A swinging paddle on a pool robot has a small air float under its tip, and this part closes it for good. The float's open end is a round ASA wall with a flat rim, 33.6 mm outside and 28.0 mm inside. The room behind the rim is free.

The joint must be airtight for the life of the robot: if water gets in, the paddle no longer rises and the robot stays at the wall. At 2.5 m depth the water presses with 25 kPa. The water is chlorinated, up to 35 °C, with strong sun when the robot lies outside.

The float also needs trimming. It sits 121 mm from the paddle's pivot and would lift too strongly if all its room held air, so let this part fill about 1 cm³ of it. We close 50,000 floats a year, one per robot, and have an ultrasonic welder.

For a tight weld the lid must be the same plastic as the wall, so it is ASA, injection moulded with the gate in the middle of its outer face.

It is a disc 33.6 mm across and 2 mm thick, flush with the wall. A solid step on the inside, 27.7 mm across and 1.7 mm high, centres it with about 0.1 mm of play all round. The step is also the trim: π x 13.8² x 1.7 = 1.0 cm³.

A pointed ridge, 0.4 mm high and 0.8 mm wide, runs round at a radius of 15.4 mm, in the middle of the 2.8 mm rim. The ultrasonic energy gathers there, and the ridge melts into a closed seam.

The middle is 3.7 mm thick in all. At 25 kPa it sees 1.24 x 0.025 x 14² / 3.7² = 0.4 MPa, so strength decides nothing here. The outer edge is rounded by 1 mm.

CAD program (FreeCAD, mm):

```python
"""Float lid. Welded on, it shuts air in under the blade's tip."""

import math
import FreeCAD as App
import Part
from FreeCAD import Vector

FLOAT_D = 34
FLOAT_WALL, FLOAT_FILL = 2.8, 1.7  # they leave 1.4 N mm of lift, so that the paddle stays down while the robot gathers way
WELD_RIDGE = 0.4  # height of the lid's 90 degree energy director, which melts into the float's wall


def revolve(edges):
    """A half section in the XZ plane, revolved about z."""
    return Part.Face(Part.Wire(edges)).revolve(Vector(0, 0, 0), Vector(0, 0, 1), 360)


r = FLOAT_D / 2 - 0.2
seam = r - FLOAT_WALL / 2
corner = 1  # radius of the lower rim
diagonal = corner * math.sqrt(0.5)

sides = Part.makePolygon([
    Vector(r, 0, -2 + corner),
    Vector(r, 0, 0),
    Vector(r - FLOAT_WALL - 0.15, 0, 0),
    Vector(r - FLOAT_WALL - 0.25, 0, FLOAT_FILL),
    Vector(0, 0, FLOAT_FILL),
    Vector(0, 0, -2),
    Vector(r - corner, 0, -2),
])
rim = Part.Arc(
    Vector(r - corner, 0, -2),
    Vector(r - corner + diagonal, 0, -2 + corner - diagonal),
    Vector(r, 0, -2 + corner),
).toShape()
lid = revolve(sides.Edges + [rim])

ridge = revolve(Part.makePolygon([
    Vector(seam - WELD_RIDGE, 0, 0),
    Vector(seam + WELD_RIDGE, 0, 0),
    Vector(seam, 0, WELD_RIDGE),
    Vector(seam - WELD_RIDGE, 0, 0),
]).Edges)

result = lid.fuse(ridge).removeSplitter()
Part.show(result)
```
